Gas in an ultra-high-vacuum pump is taken up by discs threaded on six heater tubes, each 6 mm in diameter, whose axes stand 31 mm apart. Sixteen discs alternate with spacers 10 mm across and 1.2 mm thick in a stack 40 mm high, pressed together by a spring with up to 7.5 N; two 3 mm rods, 14 mm either side of the tube's axis, run the length of the stack and must keep each disc from turning. Gas has to reach both faces of every disc from the rim, and the discs are heated to 500 °C or more for activation and may hang in any direction. The pump maker needs 19,200 a year.

Gas gets in only from the rim, so the way inward must be short. A disc 28 mm across leaves 9 mm from its rim to the 10 mm spacer, and 3 mm between neighbouring stacks. At 1.3 mm thick, sixteen discs and their spacers fill the 40 mm. Each disc shows about 10 cm² of open face.

The disc is pressed from Zr-V-Ti-Al getter alloy powder, for which the listed sintered stainless steel only stands in. Sintering leaves it porous, and at 19,200 a year a die is worthwhile. It has one thickness, and its bore and notches run straight along the pressing axis, so the press forms everything in one stroke.

The 6.2 mm bore slides over the heater tube. Two notches of 3.4 mm diameter fit round the rods with 0.2 mm of play and stop the disc from turning. Four more of the same size let gas pass along the stack.

Sintered discs are brittle, but the spring squeezes them near the bore and puts no load on the rim: 7.5 N on 48 mm² is 0.16 MPa.

The part in build123d (millimetres):

```python
"""Getter disc."""

from math import cos, radians, sin
from build123d import *

DISC_D = 28
DISC_T = 1.3
DISC_NOTCH, GAS_NOTCHES = 3.4, 4
DISC_BORE = 6.2
ROD_OFFSET = 14


def polar(r, angle):
    return r * cos(radians(angle)), r * sin(radians(angle))


def circle_of(r, count, start=0):
    return [polar(r, start + 360 / count * k) for k in range(count)]


ROD_PLACES = [(ROD_OFFSET, 0), (-ROD_OFFSET, 0)]


def disc_outline():
    with BuildSketch() as disc:
        Circle(DISC_D / 2)
        with Locations(ROD_PLACES + circle_of(DISC_D / 2, GAS_NOTCHES, 180 / GAS_NOTCHES)):
            Circle(DISC_NOTCH / 2, mode=Mode.SUBTRACT)
        Circle(DISC_BORE / 2, mode=Mode.SUBTRACT)
    return disc.sketch


with BuildPart() as disc:
    extrude(disc_outline(), DISC_T)

result = disc.part
```
